When a robot's welding torch hits something, its lower half tilts up to 8.5 degrees or lifts 3.1 mm, and this part must bring it back to the same centre within 0.03 mm, 600 a year. Taking the housing's underside as zero, the holder fits a 29.95 x 4 mm register with a 31 x 2 O-ring and hangs on four M3 screws at 22.75 mm radius, 40 degrees either side of the left-right line; at -46 it carries a shaft collar with a flat underside, its edge rounded 1.5 mm, and a spherical rim, 29.9 h6 and 7 mm high, pressed down by 320 N and in a crash by 1.9 kN on one edge, while the 15.95 mm shaft passes out below. A 4 mm ball at -41, on the right, keys the collar and is held in by a pressed ring of 34.35 mm bore, 13.5 mm long, and a cable lug comes within 22 mm of the axis on the left.

The collar rolls and lands on this floor after every crash, so I use 42CrMo4, turned, with the seat area induction hardened to 54 HRC and ground. Nickel plating protects the rest.

Seat and centring land are ground in line. The corner between them has a 0.5 mm radius, because a wheel can't grind a sharp one, which may also crack in hardening. The collar's rounded edge clears the radius by 0.4 mm. The land is 29.93 mm H6, 0.03 over the rim, and only 4 mm high. At the limits of both fits the collar lies 0.028 mm off centre. Above it the bore is 30 mm, and a 1 mm lead between the two guides the returning collar into the land. The 19.6 mm throat clears the shaft at full tilt and leaves a floor 5 mm thick.

The wall is 4.5 mm in the 39 mm body. The lower end steps down to 34.4 mm for the pressed ring, which covers the 4.1 mm ball hole. The lowest 7 mm of this step must be knurled to grip the ring; the program leaves the knurl out. Four counterbores sink the screw heads 3 mm into the 5 mm flange. The flange is cut to 39.1 mm across front and back, and 21.5 mm from the axis on the left, clear of the lug.

The part in CadQuery (millimetres):

```python
"""Holder. Its floor is the seat that brings the torch back to the same point after a shock."""

from math import cos, radians, sin
import cadquery as cq

EDGE, LEAD, ROOT_R = 0.3, 0.5, 0.5  # broken edge, lead-in of a fit or seal, inside corner of a cast or hardened piece
FLANGE_Z = 270
HOLDER_END = 195
SWING_Z = 203.5
BODY_HALF = 24
FOOT_D = 54
BODY_Z = FLANGE_Z - BODY_HALF
RIM_D = 29.9
RIM_HALF = 3.5
KEY_D = 4
KEY_AT = 1.5
KEY_SLOT = 4.1
SEAT_Z = SWING_Z - RIM_HALF
HOLDER_D, HOLDER_FLANGE_T = 39, 5
HOLDER_AF = HOLDER_D + 0.1  # the cutter stays off the round
HOLDER_BORE, THROAT_D, STRAP_FLAT, SEAL_SEAT = 30, 19.6, 21.5, (35.2, 1.5)
CENTRING_D, CENTRING_L, CENTRING_LEAD = RIM_D + 0.03, 4, 1  # this land centres the seated rim; lifted, the rim has the bore's play
SCREW_R = 22.75
SCREW_ANGLE = 40
SCREW_HOLE = 3.4
SCREW_SINK = (6, 3)
RING_SEAT = 34.4
RING_L = 13.5


def polar(r, angle):
    return r * cos(radians(angle)), r * sin(radians(angle))


HOLDER_SCREWS = [polar(SCREW_R, a) for a in (SCREW_ANGLE, 180 - SCREW_ANGLE, 180 + SCREW_ANGLE, -SCREW_ANGLE)]

end, seat = HOLDER_END - BODY_Z, SEAT_Z - BODY_Z

# Turned body: up the outside, then down the bore
holder = (
    cq.Workplane("XZ")
    .moveTo(THROAT_D / 2 + EDGE, end)
    .lineTo(RING_SEAT / 2 - LEAD, end)
    .lineTo(RING_SEAT / 2, end + LEAD)
    .lineTo(RING_SEAT / 2, end + RING_L)
    .lineTo(HOLDER_D / 2, end + RING_L)
    .lineTo(HOLDER_D / 2, -HOLDER_FLANGE_T - ROOT_R)
    .tangentArcPoint((ROOT_R, ROOT_R))
    .lineTo(FOOT_D / 2, -HOLDER_FLANGE_T)
    .lineTo(FOOT_D / 2, 0)
    .lineTo(SEAL_SEAT[0] / 2, 0)
    .lineTo(SEAL_SEAT[0] / 2, -SEAL_SEAT[1])
    .lineTo(HOLDER_BORE / 2 + EDGE, -SEAL_SEAT[1])
    .lineTo(HOLDER_BORE / 2, -SEAL_SEAT[1] - EDGE)
    .lineTo(HOLDER_BORE / 2, seat + CENTRING_L + CENTRING_LEAD)
    .lineTo(CENTRING_D / 2, seat + CENTRING_L)
    .lineTo(CENTRING_D / 2, seat + ROOT_R)
    .tangentArcPoint((-ROOT_R, -ROOT_R))  # for the grinding wheel, and against hardening cracks
    .lineTo(THROAT_D / 2, seat)
    .lineTo(THROAT_D / 2, end + EDGE)
    .close()
    .revolve(360, (0, 0), (0, 1))
)

# Flange cut flat at front and back
holder = holder.cut(
    cq.Workplane("XY", origin=(0, 0, -HOLDER_FLANGE_T - ROOT_R))
    .pushPoints([(0, HOLDER_AF), (0, -HOLDER_AF)])
    .rect(2 * HOLDER_AF, HOLDER_AF)
    .extrude(HOLDER_FLANGE_T + ROOT_R)
)

# Flat on the left, clear of the cable lug
holder = holder.cut(
    cq.Workplane("XY")
    .box(FOOT_D, FOOT_D, HOLDER_FLANGE_T, centered=(False, True, False))
    .translate((-STRAP_FLAT - FOOT_D, 0, -HOLDER_FLANGE_T))
)

# Screw holes; the counterbores also clear the root fillet below the flange
holder = holder.cut(
    cq.Workplane("XY", origin=(0, 0, -HOLDER_FLANGE_T))
    .pushPoints(HOLDER_SCREWS)
    .circle(SCREW_HOLE / 2)
    .extrude(HOLDER_FLANGE_T)
)
holder = holder.cut(
    cq.Workplane("XY", origin=(0, 0, -HOLDER_FLANGE_T + SCREW_SINK[1]))
    .pushPoints(HOLDER_SCREWS)
    .circle(SCREW_SINK[0] / 2)
    .extrude(-2 * SCREW_SINK[1])
)

# Key hole
holder = holder.cut(
    cq.Workplane("YZ", origin=(RING_SEAT / 2, 0, SWING_Z + KEY_AT - BODY_Z))
    .circle(KEY_SLOT / 2)
    .extrude(-KEY_D)
)

result = holder
```
